On a firefighting robot's deck, one removable plate closes the opening over the electronics, carries the radio computer and takes the cable sockets.

Origin: centre of the opening, x forward. The opening is 298 mm along x and 296 across. The deck offers twelve closed M5 threads: x = ±161 and ±54 at y = ±160, and x = ±161 at y = ±70. Spacer rings and a 24 mm wide foam seal hold the plate 2 mm above the deck. Frame tubes limit it to x = ±177.

The computer weighs 1.4 kg. Its body is 130 mm long and 120 wide, with four 5.5 mm foot holes 90 apart along x and 138 across. Its connectors face rearward and need 75 mm for their leads. There are nine sockets with M18 necks 8 mm long, entered from below; their nuts are 22 mm across flats and 3 thick, their plugs 20 mm in diameter. Jolts reach 10 g. IP65. Twenty a year.

The plate is 3 mm 5052-H32 sheet, cut by laser and powder coated. At 346 x 344 mm it covers the whole seal and stays 4 mm clear of the frame tubes. Three millimetres of sheet and a 3 mm nut use 6 of the socket's 8 mm neck.

The computer goes forward, centred at x = 92, and the sockets go to the rear in rows at x = -133 and -93. That leaves 110 mm between the computer's rear face and the nearest plug, more than its leads need. The rear row has five sockets and the front row four. The closest two are 35 mm apart, so 15 mm remains between plugs for fingers. The socket holes are 18.3 mm.

The four holes for the computer are drilled to 6.4 mm for self-clinching M5 nuts with closed ends, so its screws open no path for water. In a 10 g jolt each foot pulls with only 1.4 × 100 / 4 = 35 N.

Twelve 5.5 mm holes match the deck's threads.

CAD program (FreeCAD, mm):

```python
"""Service hatch. Carries the cables' sockets and the radio computer."""

import FreeCAD as App
import Part
from FreeCAD import Vector

CLEAR = {3: 3.4, 4: 4.5, 5: 5.5, 6: 6.6, 8: 9, 10: 11, 12: 12.5}  # clearance holes
CLINCH_HOLE = {3: 4.2, 4: 5.4, 5: 6.4}


def grid(xs, ys):
    return [(x, y) for x in xs for y in ys]


SHEET_T = 3
HATCH_R = 14
SERVICE_X, SERVICE = 293, (346, 344)  # hatch over boards, fuses and controllers; it comes off with the deck frame in place
SERVICE_SCREWS = grid((-161, -54, 54, 161), (-160, 160)) + grid((-161, 161), (-70, 70))
BULKHEADS, BULKHEAD_HOLE = grid((160, 200), (-105, -35, 35, 105)) + [(160, 0)], 18.3  # a sealed socket for each cable
COMPUTER_X = 385
COMPUTER_FEET = grid((-45, 45), (-69, 69))


def hatch_face(size, lap=0):
    """A hatch's outline or, less its lap, the opening under it."""
    r = 10 if lap else HATCH_R
    x, y = size[0] / 2 - lap - r, size[1] / 2 - lap - r
    corners = [(x, y, 0), (-x, y, 90), (-x, -y, 180), (x, -y, 270)]
    arcs = [Part.makeCircle(r, Vector(cx, cy, 0), Vector(0, 0, 1), a, a + 90) for cx, cy, a in corners]
    edges = []
    for arc, following in zip(arcs, arcs[1:] + arcs[:1]):
        edges += [arc, Part.makeLine(arc.Vertexes[-1].Point, following.Vertexes[0].Point)]
    return Part.Face(Part.Wire(edges))


def holes(points, diameter, x0=0):
    return [Part.makeCylinder(diameter / 2, SHEET_T + 2, Vector(x0 + x, y, -1)) for x, y in points]


hatch = hatch_face(SERVICE).extrude(Vector(0, 0, SHEET_T))
hatch = hatch.cut(
    holes(SERVICE_SCREWS, CLEAR[5])
    + holes(BULKHEADS, BULKHEAD_HOLE, -SERVICE_X)
    + holes(COMPUTER_FEET, CLINCH_HOLE[5], COMPUTER_X - SERVICE_X)
)

result = hatch
Part.show(result)
```
